- Fixed core of a miniature solenoid valve, and also its vent: air leaves through it until the armature comes down and shuts it.
- Datum: the valve's sole, z=0.
- Gasket at z=0 with a 1.2 mm hole; the part must seal on it, inside a 4.7 mm opening in the floor.
- Steel frame, 0.8 mm thick, underside at z=1.2, hole 3.7 mm: the part is held here.
- Above it, a bobbin with 3.75 mm between its guiding flats.
- Armature: 3.6 mm across, plated with non-magnetic nickel, with a 1.3 mm rubber pad, lower face at z=6.72 when raised. It must stop after 0.15 mm, with steel kept off steel.
- A 0.50 N spring must lift it again against 7 bar.
- Moist air possible. Needed: 280,000 a year.

The part must carry flux and stand moist air, so it is turned from 5 mm bar of magnetic stainless steel 430.

A 4.5 mm collar, 1.2 mm high, stops it under the frame and puts its foot level with the sole, flat on the gasket. The shank is 3.73 mm, a 0.03 mm press in the frame, and tapers to 3.5 mm at the top.

The vent seat is a narrow crown at z=6.57, 0.07 mm above the pole's face. The rubber lands on it after 0.15 mm. The coil pulls 1.0 N across the open gap and more once it is shut, and the crown's rim has only 0.22 mm², so it can sink into the rubber by those 0.07 mm; the armature's nickel then keeps steel off steel. With the coil off, the rubber springs back. The crown is 0.8 mm across, so 7 bar then holds the armature down with 0.50 mm² × 0.7 = 0.35 N, and the 0.50 N spring can lift it. If the rubber keeps its dent and seals on the crown's 0.94 mm foot, that grows to 0.69 mm² × 0.7 = 0.49 N, only just under the spring's force. Sealing on the pad's whole 1.3 mm would give 0.93 N and hold it there.

The vent hole is 0.6 mm at the seat. A 1.2 mm bore from below, 4.5 mm deep, keeps that fine hole under 2 mm long.

The model, in build123d:

```python
"""Pole. Pressed into the yoke up to its shoulder. Its vent seat is a narrow crown, so that pressure can't hold the armature down."""

from build123d import *

FLOOR_H = 1.2
TIGHT = 0.03
POLE_D = 3.7
POLE_TOP = 6.5
VENT_Z = 6.57
VENT_BORE = (1.2, 4.5)
ORIFICE = 0.6
SEAT_RIM = 0.1


def turned(*steps, bore=0):
    """A round piece about z from steps (diameter, z0, z1), given from below."""
    with BuildPart() as piece:
        with BuildSketch(Plane.XZ):
            rim = [(d / 2, z) for d, *zs in steps for z in zs]
            Polygon((bore / 2, rim[0][1]), *rim, (bore / 2, rim[-1][1]), align=None)
        revolve(axis=Axis.Z)
    return piece.part


def drilled(d, depth):
    return turned((d, 0, depth), (0.1, depth + 0.3 * (d - 0.1)))


POLE = [(POLE_D + 0.8, 0, FLOOR_H), (POLE_D + TIGHT, FLOOR_H, POLE_TOP - 0.4), (POLE_D - 0.2, POLE_TOP),
        (ORIFICE + 2 * (SEAT_RIM + VENT_Z - POLE_TOP), POLE_TOP), (ORIFICE + 2 * SEAT_RIM, VENT_Z)]

with BuildPart() as pole:
    add(turned(*POLE, bore=ORIFICE))
    add(drilled(*VENT_BORE), mode=Mode.SUBTRACT)

result = pole.part
```
